Two leaf chains lift a forklift's carriage, each over a wheel at the top of the moving mast. Design that wheel. The datum is the chain's middle plane on the wheel's axis.

The chain is 14 mm thick and 14 mm wide, and its two strands hang 100 mm apart, centre to centre. A keeper bar sits above at a radius of 60 mm. The wheel turns on a double-row 3207 bearing, 35 x 72 x 27 mm, centred on the chain. The bearing's inner ring sits against a 44 mm collar on the mast's side; the other side is open for fitting.

Each strand pulls with 6.6 kN, so the wheel carries 13.2 kN. It turns slowly, back and forth, in dry halls with oiled chain. 120 a year.

C45 bar suits this part: it is turned in one piece, tumbled and blackened, and it stands up to chain plates better than mild steel.

Strands 100 mm apart and a 14 mm chain set the tread at 86 mm diameter. The tread is 20 mm wide, which gives the chain 3 mm on each side. The flanges rise to 106 mm diameter. That leaves 7 mm to the keeper, too little for the chain to climb out.

The bearing sits directly under the tread with 7 mm of steel between, so the load passes straight through without tipping the wheel. Its seat is N6, because the outer ring turns with the wheel. A shoulder with a 64 mm bore backs it on the mast's side and clears the collar. On the open side a DIN 472 ring holds it. The ring's groove lies beyond the tread, under the flange, with 15.5 mm of steel outside it.

CAD program (CadQuery, mm):

```python
"""Chain sheave. Its bearing lies between a shoulder and a DIN 472 ring."""

import cadquery as cq

SHEAVE_R = 50
CHAIN_D = 14
SHEAVE_BEARING = (35, 72, 27)
SHEAVE_RING = (63, 75, 2.5)  # DIN 472


def turned(points):
    """Revolves (radius, z) points about the z axis."""
    return cq.Workplane("XZ").polyline(points).close().revolve(360, (0, 0, 0), (0, 1, 0))


seat, tread, wide = (SHEAVE_BEARING[1] - 0.02) / 2, SHEAVE_R - CHAIN_D / 2, SHEAVE_BEARING[2] / 2  # N6 seat
groove, beyond, back, face = SHEAVE_RING[1] / 2, wide + SHEAVE_RING[2] + 0.15, wide + 3.5, wide + 8
sheave = turned([(seat - 4, -back), (52.5, -back), (53, 0.5 - back), (53, -10), (tread, -10), (tread, 10), (53, 10), (53, face - 0.5), (52.5, face),
                 (seat + 1, face), (seat, face - 1), (seat, beyond), (groove, beyond), (groove, wide), (seat, wide), (seat, -wide), (seat - 4, -wide)])

result = sheave
```
